- Links the left drive wheel and rear castor of an indoor robot so that both stay on the floor. 200 a year.
- Datum: floor midway between the drive wheels; x right as seen by someone facing the nose, y to the tail, z up.
- Wheel bearing housing: 49.96 mm spigot, entering from outside at x −170, y 0, z 75. Four M5 screws on a 61 mm circle, at 45°, run on into a reducer on the inner side, whose own 49.96 mm pilot enters the same bore by 1.5 mm.
- Pivot boss: 23.96 mm spigot, from inside, at y 95, z 53; four M5 screws on a 36 mm circle, at 45°. Rocks 4° each way.
- Castor: 60 mm square plate, top at z 90, centred at x −114, y 230; M6 screws on a 48 mm square. Its 65 mm wheel sweeps a 59 mm radius.
- Frame wall at x −172; a moving bar overhead at z 127. A cross rib at y 150 to 153, underside at z 78, stops the beam's top edge when the wheel is 4° down.
- Goes in from below through a slot from x −88 to −172, widened to a 124 mm circle round the castor.
- Loads: wheel 200 N, at x −200; castor 120 N.

The wheel and pivot need one upright plate, and the castor needs a level seat. One piece of 8 mm 5052-H32 sheet, laser cut and bent once at 12 mm inside radius, gives both. The two spigot bores are then machined, because a laser cut through 8 mm is too rough and tapered for spigots with 0.04 mm of play.

The beam is 42 mm deep. At the pivot, 200 N × 95 mm = 19 N m acts on a section with a 24 mm hole. Its modulus is about 1,900 mm³, so the bending stress is 10 MPa. The wheel's load also lies 34 mm outside the plate's middle, and twists the beam by 200 N × 34 mm = 6.8 N m. In the full section that adds about 9 MPa of shear. Both are small beside the sheet's yield strength of about 190 MPa. The 8 mm thickness also gives the M5 and M6 screws full threads without nuts.

Beside the castor, the beam's underside rises from z 32 to z 60. There the turning wheel reaches only about 44 mm from its swivel axis, and the plate's inner face is 48 mm away. The seat's front inner corner is cut off by 32 mm. Left square, it would strike the floor plate on the way up through the slot.

The model, in FreeCAD:

```python
"""Left bogie."""

import math
import FreeCAD as App
import Part
from FreeCAD import Vector

SIDES = (1, -1)
CLEAR = {3: 3.4, 4: 4.5, 5: 5.5, 6: 6.6, 8: 9}  # clearance holes
LEAD = 0.5  # lead-in chamfer


def grid(a, b):
    return [(s * a, t * b) for s in SIDES for t in SIDES]


def diagonals(circle):
    return grid(circle / math.sqrt(8), circle / math.sqrt(8))


REAR_CASTOR_X = 114
CASTOR_Y = 230
CASTOR_H = 90
CASTOR_BOLTS = grid(24, 24)
PIVOT_Y = 95
PIVOT_Z = 53
BOGIE_X, BOGIE_T, BOGIE_BEND, BOGIE_R, BOGIE_HEAD, BEAM_H = 170, 8, 12, 6, 74, 42
BEAM_KNEE, BEAM_END, BEAM_END_Z, SEAT_ROOT, SEAT_W = 150, 200, 60, 165, 66  # the beam rises over the castor's swing
BOSS_SEAT = 24
BOSS_FLANGE = 46
BOSS_SCREWS = diagonals(36)
WHEEL_D = 150
AXLE_Z = WHEEL_D / 2
PILOT_D = 50
REDUCER_CIRCLE = 61


def folded(tip, foot, y):
    """The edge of the sheet that rises from the web and bends in to the seat, at this y."""
    outer, inner = BOGIE_X, BOGIE_X - BOGIE_T
    top, under = CASTOR_H + BOGIE_T, CASTOR_H
    bend_x, bend_z = inner - BOGIE_BEND, under - BOGIE_BEND

    def line(x1, z1, x2, z2):
        return Part.LineSegment(Vector(x1, y, z1), Vector(x2, y, z2)).toShape()

    def bend(r):
        d = r / math.sqrt(2)
        return Part.Arc(Vector(bend_x + r, y, bend_z), Vector(bend_x + d, y, bend_z + d), Vector(bend_x, y, bend_z + r)).toShape()

    return Part.Face(Part.Wire([
        line(outer, foot, outer, bend_z),
        bend(BOGIE_BEND + BOGIE_T),
        line(bend_x, top, tip, top),
        line(tip, top, tip, under),
        line(tip, under, bend_x, under),
        bend(BOGIE_BEND),
        line(inner, bend_z, inner, foot),
        line(inner, foot, outer, foot),
    ]))


SEAT_BOLTS = [(REAR_CASTOR_X + x, CASTOR_Y + y) for x, y in CASTOR_BOLTS]
REDUCER_BOLTS = [(y, AXLE_Z + z) for y, z in diagonals(REDUCER_CIRCLE)]
BOSS_BOLTS = [(PIVOT_Y + y, PIVOT_Z + z) for y, z in BOSS_SCREWS]
BOGIE_BORES = [(0, AXLE_Z, PILOT_D), (PIVOT_Y, PIVOT_Z, BOSS_SEAT)]


def make_right_bogie():
    """A beam with the drive module in its head, and a seat for the rear castor bent in at its end."""
    half = SEAT_W / 2
    foot, back, head = PIVOT_Z - BEAM_H / 2, PIVOT_Z + BEAM_H / 2, BOGIE_HEAD / 2
    tip, end = REAR_CASTOR_X - half, CASTOR_Y + half
    inner = BOGIE_X - BOGIE_T

    outline = [(-head, foot), (BEAM_KNEE, foot), (BEAM_END, BEAM_END_Z), (end, BEAM_END_Z), (end, back), (PIVOT_Y - BOSS_FLANGE / 2, back),
               (head, AXLE_Z + head), (-head, AXLE_Z + head)]
    points = [Vector(BOGIE_X, y, z) for y, z in outline]
    web = Part.Face(Part.makePolygon(points + points[:1])).extrude(Vector(-BOGIE_T, 0, 0))
    web = web.makeFillet(BOGIE_R, [e for e in web.Edges if e.BoundBox.XLength > BOGIE_T / 2 and e.CenterOfMass.y < CASTOR_Y])

    seat = folded(tip, back, SEAT_ROOT).extrude(Vector(0, end - SEAT_ROOT, 0))
    corner = Vector(tip, SEAT_ROOT, CASTOR_H + BOGIE_T / 2)
    seat = seat.makeChamfer(CASTOR_Y - half - SEAT_ROOT, [e for e in seat.Edges if e.CenterOfMass.distanceToPoint(corner) < 0.01])
    bogie = web.fuse(seat).removeSplitter()

    holes = [(y, z, d) for y, z, d in BOGIE_BORES]
    holes += [(y, z, CLEAR[5]) for y, z in REDUCER_BOLTS]
    holes += [(y, z, 5) for y, z in BOSS_BOLTS]  # threads at their major diameter
    bogie = bogie.cut([Part.makeCylinder(d / 2, BOGIE_T + 2, Vector(inner - 1, y, z), Vector(1, 0, 0)) for y, z, d in holes])

    centres = [Vector(inner, y, z) for y, z, d in BOGIE_BORES]
    rims = [e for e in bogie.Edges
            if isinstance(e.Curve, Part.Circle) and e.isClosed()
            and e.Curve.Radius > BOSS_SEAT / 2 - 0.01
            and any(e.Curve.Center.distanceToPoint(c) < 0.01 for c in centres)]
    bogie = bogie.makeChamfer(LEAD, rims)

    return bogie.cut([Part.makeCylinder(6 / 2, BOGIE_T + 2, Vector(x, y, CASTOR_H - 1)) for x, y in SEAT_BOLTS])


result = make_right_bogie().mirror(Vector(0, 0, 0), Vector(1, 0, 0))
Part.show(result)
```
